Please design the piece that ties a press cylinder to the frame's top plate. Take the cylinder's axis and the top plate's upper face as datum.

The top plate has a 52 mm bore on the axis and four M14 threads at x ±33.5, y ±64. A bronze bush, 51.96 mm across, comes down through your piece into that bore. Its 58 mm collar rests on your upper face, and its nose is 35 mm long below the collar; at least 10 mm of it must enter the plate. A square cylinder head, 94 x 94 mm, also stands on your upper face. Four M10 tie rods on a 75 mm square screw 18 mm deep into your piece.

Net of their clamp, they lift your piece with 35 kN, with shocks. Room on the plate is 160 mm in x and 200 mm in y. Indoor workshop, oily. We build 300 a year.

The rods pull at y ±37.5 and the screws hold at y ±64, so the piece is a short beam with a lever of 26.5.

I mill it from S355 plate, 96 x 154 x 20. The weakest section is across the bore, where 96 - 52 = 44 mm is left: 17,500 x 26.5 / (44 x 20² / 6) = 158 N/mm2 at full load, well under yield. The 20 thickness also gives the rods their 18 mm of thread, and leaves 15 mm of the bush's nose for the top plate.

The M10 threads go right through, so no tap works against a blind floor. The M14 screws pass 15.5 holes, because the bush does the locating and the screws must not fight it. The length of 154 leaves a full seat under the 21 mm screw heads. Bore and holes are cut in one set-up, so that rods and bush agree. The bore has a 0.5 lead-in for the bush.

The model, in FreeCAD:

```python
"""Flange."""

import FreeCAD as App
import Part
from FreeCAD import Vector

M10_D = 10  # major diameter
M14_CLEAR = 15.5  # clearance drill
FINE_EDGE = 0.5
PLATE_EDGE = 1
FLANGE_W, FLANGE_L, FLANGE_T, FLANGE_CORNER = 96, 154, 20, 2
FLANGE_SCREWS = [(x, y) for y in (-64, 64) for x in (-33.5, 33.5)]
TIE_PITCH = 75
TIES = [(sx * TIE_PITCH / 2, sy * TIE_PITCH / 2) for sy in (-1, 1) for sx in (-1, 1)]
BUSH_D = 52
DOWN = Vector(0, 0, -1)


def bore(d, x=0, y=0):
    return Part.makeCylinder(d / 2, FLANGE_T, Vector(x, y, 0))


def lead_in(d, z, way, width):
    """Opens the mouth of a bore that starts at z and runs along way."""
    return Part.makeCone(d / 2 + width, d / 2, width, Vector(0, 0, z), way)


flange = Part.makeBox(FLANGE_W, FLANGE_L, FLANGE_T, Vector(-FLANGE_W / 2, -FLANGE_L / 2, 0))
corners = [e for e in flange.Edges if e.BoundBox.ZLength > FLANGE_T / 2]
flange = flange.makeFillet(FLANGE_CORNER, corners)
top_edges = [e for e in flange.Edges if e.CenterOfMass.z > FLANGE_T - 0.01]
flange = flange.makeChamfer(PLATE_EDGE, top_edges)

flange = flange.cut(bore(BUSH_D))
flange = flange.cut(lead_in(BUSH_D, FLANGE_T, DOWN, FINE_EDGE))
for x, y in FLANGE_SCREWS:
    flange = flange.cut(bore(M14_CLEAR, x, y))
for x, y in TIES:
    flange = flange.cut(bore(M10_D, x, y))

result = flange
Part.show(result)
```
